- Holds control cables along or across a link of a robot arm.
- Up to four cables, 7 mm thick, lie side by side and are tied down. They may be added or moved later.
- It sits flat on the side of a steel link. Two M4 button-head screws, heads 7.6 mm across, enter the link on the tray's centre line, 37.5 and 87.5 mm from one end.
- One of each two trays lies along its link. The other lies across a side 120 mm high and stands out past it, by 26 mm at the end from which the screws are measured and by 4 mm at the other.
- The link shakes and turns to any angle up to upright.
- Rain and salt spray: water must not stand in it.
- Four a year are needed.

Four cables need 28 mm side by side. A tray 50 mm wide gives them room, and room for the screw heads and ties. I make it 150 mm long, which leaves space for a tie beyond each screw.

At four a year, laser cutting and folding need no tool. The sheet is 1.5 mm galvanised steel, which folds without further coating. Its two lips, 13 and 25 mm high, stiffen the floor. Cables go in over the low one.

The floor has six cross slots, 5 × 20 mm, every 25 mm. Two of them take the M4 screws. Since the slots run across, the tray can shift sideways a little before the screws are tightened. At each of the other four slots, the floor has a pair of 4.5 mm holes, 34 mm apart across the tray. A narrow cable tie, 2.5 mm wide and about 1 mm thick, goes down one hole, beneath the floor, up the other and over the cables. The holes leave 29.5 mm between them, so four cables lie side by side in their 28 mm and are drawn down on the floor. Two M4 washers of 12 × 1 mm under the floor at each screw hold it 2 mm off the link, so that the ties can pass beneath. An M4 × 8 screw then still reaches 8 − 1.5 − 2 = 4.5 mm into the link.

A row of 4.5 mm holes in the tall lip, at the same pitch, can hold a single cable against that lip. It can't hold four down side by side: the holes are in one lip only and 9.5 mm above the cables' tops, so a tight tie draws the cables up into a bundle. Water runs out at the open ends.

The part in FreeCAD (millimetres):

```python
"""Short tray."""

import math
import FreeCAD as App
import Part
from FreeCAD import Vector

TRAY_W, TRAY_T, TRAY_LIPS, TRAY_PITCH, TRAY_SLOT, TRAY_HOLE_Z = 50, 1.5, (13, 25), 25, (5, 20), 18
TRAY_TIES, TRAY_SCREWED = 34, (1, 3)  # between the two tie holes beside a slot; the slots that take screws, on washers that leave 2 for the ties
Y, Z = Vector(0, 1, 0), Vector(0, 0, 1)


def line(a, b):
    return Part.LineSegment(a, b).toShape()


def bend_arc(y, z, r, start, end):
    """An arc in the YZ plane round (y, z), between two angles in degrees."""
    points = [Vector(0, y + r * math.cos(math.radians(a)), z + r * math.sin(math.radians(a))) for a in (start, (start + end) / 2, end)]
    return Part.Arc(*points).toShape()


def slot(x):
    """A slot across the tray, through its floor."""
    w, l = TRAY_SLOT[0] / 2, TRAY_SLOT[1] / 2
    s = l - w
    a, b, c, d = Vector(x + w, -s, 0), Vector(x + w, s, 0), Vector(x - w, s, 0), Vector(x - w, -s, 0)
    wire = Part.Wire([
        line(a, b),
        Part.Arc(b, Vector(x, l, 0), c).toShape(),
        line(c, d),
        Part.Arc(d, Vector(x, -l, 0), a).toShape(),
    ])
    return Part.Face(wire).extrude(Z * TRAY_T)


def drill(points, way, d, depth):
    """Round holes from each point along a direction."""
    return [Part.makeCylinder(d / 2, depth, p, way) for p in points]


length = 150

t, half, (low, tall) = TRAY_T, TRAY_W / 2, TRAY_LIPS
bend, count = half - 2 * t, round(length / TRAY_PITCH)

section = Part.Wire([
    line(Vector(0, -bend, 0), Vector(0, bend, 0)),
    bend_arc(bend, 2 * t, 2 * t, -90, 0),
    line(Vector(0, half, 2 * t), Vector(0, half, tall)),
    line(Vector(0, half, tall), Vector(0, half - t, tall)),
    line(Vector(0, half - t, tall), Vector(0, half - t, 2 * t)),
    bend_arc(bend, 2 * t, t, 0, -90),
    line(Vector(0, bend, t), Vector(0, -bend, t)),
    bend_arc(-bend, 2 * t, t, 270, 180),
    line(Vector(0, t - half, 2 * t), Vector(0, t - half, low)),
    line(Vector(0, t - half, low), Vector(0, -half, low)),
    line(Vector(0, -half, low), Vector(0, -half, 2 * t)),
    bend_arc(-bend, 2 * t, 2 * t, 180, 270),
])
piece = Part.Face(section).extrude(Vector(length, 0, 0))

cuts = [slot((k + 0.5) * TRAY_PITCH) for k in range(count)]
cuts += drill([Vector((k + 0.5) * TRAY_PITCH, half, TRAY_HOLE_Z) for k in range(count)], -Y, 4.5, t)
cuts += drill([Vector((k + 0.5) * TRAY_PITCH, side * TRAY_TIES / 2, t) for k in range(count) if k not in TRAY_SCREWED for side in (-1, 1)], -Z, 4.5, t)

result = piece.cut(cuts)
Part.show(result)
```
